- Turns the single drive wheel of a towing tractor. Peak torque 350 N m either way; wheel load 4.7 kN.
- Datum: the gear case's face toward the wheel; toward the wheel is negative, into the case positive.
- Wheel: flat web against a face at -90 mm, 40 mm centre bore, six 11 mm holes on a 76 mm circle.
- Seal with a 45 mm lip, from -75 to -67 mm.
- Two taper roller bearings of 35 mm bore, with a spacer between them. The stack runs from -66 to +5 mm.
- Gear: 32 mm bore with two opposite 10 mm keyways, from +5 to +42 mm.
- Gear, bearings and spacer must be clamped as one stack from the inner end.
- One per vehicle, 40 a year.

The stack is threaded on from the inner end, so the diameters fall step by step from the wheel inward. The axle is turned from 42CrMo4, with journal, gear seat and seal seat ground; the seal seat is ground without feed, as spiral marks would carry grease out past the lip.

A 100 mm flange, 12 mm thick, has six M10 threads for the wheel, and a 39.97 mm spigot centres it. The 45 mm seal seat ends at -66 mm in the shoulder for the first bearing. The 35 mm journal stops at +4 mm, 1 mm short of the gear, so the M30 x 1.5 nut clamps the bearings and not a step in the shaft.

The gear is pressed on 0.035 mm tight, and two keys back up the fit. Even if only the 22 mm core between their seats carried 350 N m, the shear would be 16 x 350,000 / (π x 22³) = 167 MPa, which this steel bears.

CAD program (build123d, mm):

```python
"""Drive axle."""

import math
from build123d import *

WHEEL_PCD = 76
AXLE_KEY = (5, 37)
AXLE_SEAT = 32
GEAR_FIT = 0.035
HUB_FIT = 0.025
X, Y, Z = Vector(1, 0, 0), Vector(0, 1, 0), Vector(0, 0, 1)
FOOT = (Align.CENTER, Align.CENTER, Align.MIN)


def outline(corners):
    """A face through corners (u, v) or (u, v, radius)."""
    spans = []
    for before, corner, after in zip([corners[-1], *corners], corners, [*corners[1:], corners[0]]):
        p = Vector(*corner[:2])
        if len(corner) < 3 or not corner[2]:
            spans.append((p, None, p))
            continue
        a, b = (Vector(*before[:2]) - p).normalized(), (Vector(*after[:2]) - p).normalized()
        half, r = math.acos(a.dot(b)) / 2, corner[2]
        spans.append((p + a * (r / math.tan(half)), p + (a + b).normalized() * (r / math.sin(half) - r), p + b * (r / math.tan(half))))
    edges = []
    for (start, mid, end), (onward, _, _) in zip(spans, [*spans[1:], spans[0]]):
        edges += [Edge.make_three_point_arc(start, mid, end)] if mid else []
        edges += [Edge.make_line(end, onward)] if (onward - end).length > 1e-6 else []
    return Face(Wire(edges))


def window(u0, u1, v0, v1, r=0):
    return outline([(u0, v0, r), (u1, v0, r), (u1, v1, r), (u0, v1, r)])


def prism(face, axis, start, end, mode=Mode.ADD):
    """Extrudes a face along x (it is drawn in y, z), y (in x, z) or z (in x, y)."""
    plane, way = {"x": (Plane.YZ, X), "y": (Plane.XZ, Y), "z": (Plane.XY, Z)}[axis]
    extrude(Location(way * start) * (plane * face), amount=end - start, dir=way, mode=mode)


def rounds(d, points, axis, start, end, mode=Mode.ADD):
    """Cylinders along an axis, at points drawn as for prism."""
    way = {"x": X, "y": Y, "z": Z}[axis]
    spots = [{"x": (start, u, v), "y": (u, start, v), "z": (u, v, start)}[axis] for u, v in points]
    with Locations(*[Plane(spot, z_dir=way * (end - start)) for spot in spots]):
        Cylinder(d / 2, abs(end - start), align=FOOT, mode=mode)


def holes(d, points, axis, start, end):
    rounds(d, points, axis, start, end, Mode.SUBTRACT)


def circle(pcd, count, start=0, centre=(0, 0)):
    return [(centre[0] + pcd / 2 * math.cos(a), centre[1] + pcd / 2 * math.sin(a)) for a in (math.radians(start + 360 * k / count) for k in range(count))]


def turned(start, outside, inside=(), edge=0.5):
    """The half section of a turned piece. Steps are (diameter, z where it ends); outer corners get a lead-in chamfer."""
    def side(steps, out):
        points, z = [], start
        for k, (d, end) in enumerate(steps):
            for other, at, way in ((k - 1, z, 1), (k + 1, end, -1)):
                drop = out * (d - steps[other][0]) / 2 if 0 <= other < len(steps) else edge
                c = min(edge, drop) if d else 0
                points += [(d / 2 - out * c, at), (d / 2, at + way * c)][::way] if c > 0 else [(d / 2, at)]
            z = end
        return points
    points = side(outside, 1) + side(inside or [(0, outside[-1][1])], -1)[::-1]
    return Plane.XZ * outline([p for p, q in zip(points, [points[-1], *points]) if math.dist(p, q) > 1e-6])


KEYS = {19: (6, 3.5, 2.8), 20: (6, 3.5, 2.8), 25: (8, 4, 3.3), 32: (10, 5, 3.3)}  # DIN 6885: width, depth in the shaft, depth in the hub


def key_seat(d, start, end, both=False):
    width, depth, _ = KEYS[d]
    for side in (1, -1)[:1 + both]:
        prism(window(-width / 2, width / 2, start, end, width / 2), "x", side * (d / 2 - depth), side * d / 2, Mode.SUBTRACT)


AXLE_SHOULDER, AXLE_GEAR, AXLE_NUT, TAPER_35 = -66, 5, 42, (35, 72, 18.25, 17, 15)  # 30207: bore, outside, width, cone, cup

with BuildPart() as axle:
    revolve(turned(-100, [(39.97, -90), (100, -78), (45, AXLE_SHOULDER), (TAPER_35[0] + HUB_FIT, AXLE_GEAR - 1), (AXLE_SEAT + GEAR_FIT, 39), (27.6, AXLE_NUT), (30, 52)]), Axis.Z)
    holes(10, circle(WHEEL_PCD, 6, 30), "z", -90, -78)
    key_seat(AXLE_SEAT, *AXLE_KEY, both=True)

result = axle.part
```
